Behind the service door of a rebar bender, a rack standing on the floor sheet keeps the tools: six pins with shanks of 39.8 mm, five of them 50 mm long and one 41 mm, that stand on the floor with 38 mm or thinner posts above, and on four of the posts three sleeves of 63, 77 and 96 mm and a swinging backstop arm. It also carries a belt guard 50 mm above the floor; from the guard's corner, with x toward the door and y toward the back, its M8 bolts are at (−177, −224) and (18, 65), its long wall runs forward and inward at 48 degrees to x, its short wall runs 98 mm straight back, and the door sill is at x = 43. Behind those walls the pulleys hang lower than the guard's feet and come off downward, so that space stays free; 600 racks a year.

The rack is a channel of 2 mm S235, laser cut and folded, with its flanges down. Its top lies 50 mm over the floor, level with the ends of the long shanks. Sleeves and backstop slide over the posts and rest on the sheet, while the pins' own weight goes to the floor.

Six holes of 40.5 mm hold the pins upright, with 0.35 mm of play round the five long shanks. They are spread over a top of 240 × 460 mm so that at least 11 mm stays free between stored tools.

The top is cut away along the guard's long wall, since the pulleys hang lower than the rack's surface there. The inner flange ends at the same cut, and 148 mm of it remains. Along the door a strip 33 mm wide runs on to the back, only to reach the guard's second bolt. Both bolt holes are 9 mm, for M8 with nuts welded underneath.

The model, in build123d:

```python
"""Tool rack. A channel, welded legs down on the floor panel. It is cut away behind the guard, where the belts run and come off.

It is drawn upside down: its top face lies on z = 0 and the legs rise to z = 50, with x away from the door and y toward the back.
The origin is the middle of the uncut top, 87 mm inward and 132 mm forward of the guard's corner.
RACK_X, RACK_Y, RACK_PLACES and GUARD_AT count from the middle of the machine, with x toward the door.
"""

from math import cos, radians, sin, tan
from build123d import *

def polar(radius, angle, about=(0, 0)):
    """The point at a radius and angle from another."""
    return (about[0] + radius * cos(radians(angle)), about[1] + radius * sin(radians(angle)))


CLEAR = {4: 4.5, 6: 6.6, 8: 9, 10: 11, 12: 13.5}  # ISO 273
WORK_HEIGHT = 50  # top of the rack over the floor, and length of the long shanks
SOCKET_D = 40
RACK_X, RACK_Y, RACK_W, RACK_L, RACK_T, RACK_LEDGE = 255, 48, 240, 460, 2, 14
RACK_PLACES = [(342, -95), (175, -122), (232, -12), (330, 75), (322, -25), (290, -132)]  # two centre pins, the bending pin, three centre and stop pins
GUARD_AT, GUARD_WAY = (342, 180), 48  # its corner; its long wall runs beside the belts at their tightest
GUARD_L = 480
GUARD_END = 98
GUARD_BOLT_OUT = 18
GUARD_WALLS = [(polar(-GUARD_L, GUARD_WAY), GUARD_WAY, GUARD_L, 195), ((0, 0), 90, GUARD_END, 65)]  # from the corner: start, way, length, place of the foot
GUARD_HOLES = [polar(GUARD_BOLT_OUT, way - 90, polar(foot, way, start)) for start, way, _, foot in GUARD_WALLS]
GUARD_BOLTS = [(GUARD_AT[0] + x, GUARD_AT[1] + y) for x, y in GUARD_HOLES]


def channel_section(width, depth, t, plane, lip=0):
    """Sheet folded up at both sides, and in again by lip, at an inside radius of one thickness."""
    with BuildSketch(plane) as section:
        RectangleRounded(width, depth if lip else 2 * depth, 2 * t, align=(Align.CENTER, Align.MIN))
        offset(amount=-t, mode=Mode.SUBTRACT)
        with Locations((0, depth - t if lip else depth)):
            Rectangle(width - 2 * lip, depth, align=(Align.CENTER, Align.MIN), mode=Mode.SUBTRACT)
    return section.sketch


inner, back, slope = RACK_X - RACK_W / 2, RACK_Y + RACK_L / 2, tan(radians(GUARD_WAY))
leg_end = GUARD_AT[1] - (GUARD_AT[0] - inner - RACK_LEDGE) * slope
with BuildPart() as rack:
    extrude(channel_section(RACK_W, WORK_HEIGHT, RACK_T, Plane.XZ), RACK_L / 2, both=True)
    with BuildSketch():
        Polygon(*[(RACK_X - x, y - RACK_Y) for x, y in ((inner, back), (GUARD_AT[0], back), GUARD_AT, (inner + RACK_LEDGE, leg_end), (inner, leg_end))], align=None)
    extrude(amount=WORK_HEIGHT, mode=Mode.SUBTRACT)
    for points, d in ((RACK_PLACES, SOCKET_D + 0.5), (GUARD_BOLTS, CLEAR[8])):
        with Locations(*[(RACK_X - x, y - RACK_Y) for x, y in points]):
            Hole(d / 2)

result = rack.part
```
